A robot's forearm has two flat cheeks, 10 mm thick, with 80 mm between them. Each has the outline of a slot: 62 mm radius about two centres, elbow and wrist, 590 mm apart. The space between their edges has to be closed all the way round, so that the pair works as one beam and rain stays out.

Bending of up to 1,200 N m enters at the elbow, through one cheek only; the other must take its share. One cheek is bored 100 mm about both centres for bearing bushes, and keys and cables pass inside, so leave those circles free.

I'd like one piece used twice, not two different ones. That makes 50 a year. The cheeks are weldable aluminium.

The outline looks the same when turned half round, so one J-shaped skin can serve twice: a straight run along one edge and a half circle round one end. The second, turned by 180°, starts where the first stops.

I cut it by laser from 4 mm 5052, 80 mm wide, and roll the end. Welded to both cheeks, and to each other along the two 80 mm butt joints, which would otherwise let rain in, the two skins make a closed box, which carries load across from the driven cheek.

The outer face lies 59 mm from the centre line, 3 mm inside the cheeks' edges. That leaves a ledge for a fillet weld from outside. The inner radius is 55 mm, so the 100 mm bores stay clear by 5. The straight run begins 2 mm past one centre and the curl ends 2 mm past the other, so the butt joints fall where flat meets round.

The model, in CadQuery:

```python
"""Forearm skin. One straight and one rolled end; two of them close the forearm."""

import cadquery as cq

WALL = 10
FOREARM_L = 590
FOREARM_R = 62
FOREARM_W = 100

SKIN_R = FOREARM_R - 3
SKIN_T = 4
INNER_R = SKIN_R - SKIN_T

result = (
    cq.Workplane("YZ")
    .moveTo(2, SKIN_R)
    .lineTo(FOREARM_L, SKIN_R)
    .threePointArc((FOREARM_L + SKIN_R, 0), (FOREARM_L, -SKIN_R))
    .lineTo(FOREARM_L - 2, -SKIN_R)
    .lineTo(FOREARM_L - 2, -INNER_R)
    .lineTo(FOREARM_L, -INNER_R)
    .threePointArc((FOREARM_L + INNER_R, 0), (FOREARM_L, INNER_R))
    .lineTo(2, INNER_R)
    .close()
    .extrude(FOREARM_W / 2 - WALL, both=True)
)
```
